Visible front half of a small tower's casing, 600 a year, for a laboratory bench. Origin between the tower's two lift rods at the casing's foot; x forward, z up, mm. The rear half is 68 wide and 302 high and ends at x -0.75; keep a 1.5 shadow gap. Inside stands a metal upright, 56 wide, z 4 to 298, with its front at x 15 and M3 threads at y 0, z 102.5/226.5. The rods, 10 across at y ±15, slide through the top. At the bottom of the stroke two rubber rings, 14 across, land on both halves round the rods, with up to 60 N in all. A bracket, 40 wide, leaves forward from the upright between z 15 and 48, with a flat cable on top. A fixed deck begins at x 27, so the cover can move only a little forward before it has to lift off upward.

A shallow tray with a show face suits moulding in ABS, painted. It opens to the rear, so one straight pull with 1 degree of draft releases it. Walls are 2.5 mm and the outer edges are rounded by 2 mm.

The front stands at x 22.5, which leaves 4.5 mm to the deck. To let the cover rise past the upright after that short move, its underside is notched 58 mm wide. The front has a second notch, 43 mm wide up to z 52, for bracket and cable.

At the top, half-round notches of 12 mm clear the rods. They are smaller than the 14 mm rings, so the rings land on the wall.

Two bosses, 8.4 mm across and 5 mm long, reach back to the upright. Countersunk M3 screws pass through them and sit flush, and tightening them does not bow the face.

CAD program (CadQuery, mm):

```python
"""Front cover."""

import math
import cadquery as cq

ALU = 1.9
CLEAR = {2.5: 2.9, 3: 3.4, 4: 4.5}
DRAFT = 1
ROOT_R = 0.8
CARRIAGE_Z = (29, 47)
TOWER_Z = 7
TOWER_W = 68
TOWER_H = 302
TOWER_FRONT = 22.5
TOWER_GAP = 1.5
TOWER_WALL = 2.5
TOWER_EDGE, ROD_HOLE = 2, 12
FRONT_SCREWS_Z = (102.5, 226.5)
FRONT_BOSS = 8.4
ROD_Y = 15
SPINE_W = 56
SPINE_X = 13.1
HEEL_W = 40
HEEL_T = 8
HEEL_Z = CARRIAGE_Z[1] - TOWER_Z


def lean(depth, angle=DRAFT):
    return depth * math.tan(math.radians(angle))


def tower_body(wall=0):
    """The cover's outside, from the seam to the front, or with wall the room inside it."""
    return (
        cq.Workplane("YZ", origin=(TOWER_GAP / 2, 0, TOWER_H / 2))
        .rect(TOWER_W - 2 * wall, TOWER_H - 2 * wall)
        .extrude(TOWER_FRONT - TOWER_GAP / 2 - wall, taper=DRAFT)
        .edges("not <X")
        .fillet(ROOT_R if wall else TOWER_EDGE)
    )


def rod_notches():
    return (
        cq.Workplane("XY", origin=(0, 0, TOWER_H))
        .pushPoints([(0, -ROD_Y), (0, ROD_Y)])
        .circle(ROD_HOLE / 2)
        .extrude(2 * TOWER_WALL, both=True)
    )


def bottom_notch():
    """Opens the front cover's underside, so that it lifts off past the spine."""
    back, front = TOWER_GAP / 2, TOWER_FRONT - TOWER_WALL
    half = (SPINE_W + 2) / 2
    tip = half - lean(front - back)
    return (
        cq.Workplane("XY")
        .polyline([(back, -half), (front, -tip), (front, tip), (back, half)])
        .close()
        .extrude(2 * TOWER_WALL, both=True)
        .edges("|Z and >X")
        .fillet(1)
    )


seat, inside = SPINE_X + ALU, TOWER_FRONT - TOWER_WALL

cover = tower_body().cut(tower_body(TOWER_WALL)).cut(rod_notches()).cut(bottom_notch())

bosses = (
    cq.Workplane("ZY", origin=(inside, 0, 0))
    .pushPoints([(z, 0) for z in FRONT_SCREWS_Z])
    .circle(FRONT_BOSS / 2)
    .extrude(inside - seat, taper=DRAFT)
)
cover = (
    cover.union(bosses)
    .edges("%CIRCLE")
    .filter(lambda e: abs(e.radius() - FRONT_BOSS / 2) < 0.02)
    .fillet(ROOT_R)
)

cover = (
    cover.copyWorkplane(cq.Workplane("YZ", origin=(TOWER_FRONT, 0, 0)))
    .pushPoints([(0, z) for z in FRONT_SCREWS_Z])
    .cskHole(CLEAR[3], 6.72, 90)  # ISO 10642 M3
)

# notch for the foot bracket and the flat cable
notch_low, notch_high = -TOWER_WALL, HEEL_Z + HEEL_T + 4
outline = cq.Sketch().rect(notch_high - notch_low, HEEL_W + 3).vertices().fillet(1.5)
foot_notch = (
    cq.Workplane("ZY", origin=(TOWER_FRONT, 0, (notch_low + notch_high) / 2))
    .placeSketch(outline)
    .extrude(TOWER_WALL, taper=DRAFT)
)

result = cover.cut(foot_notch)
```
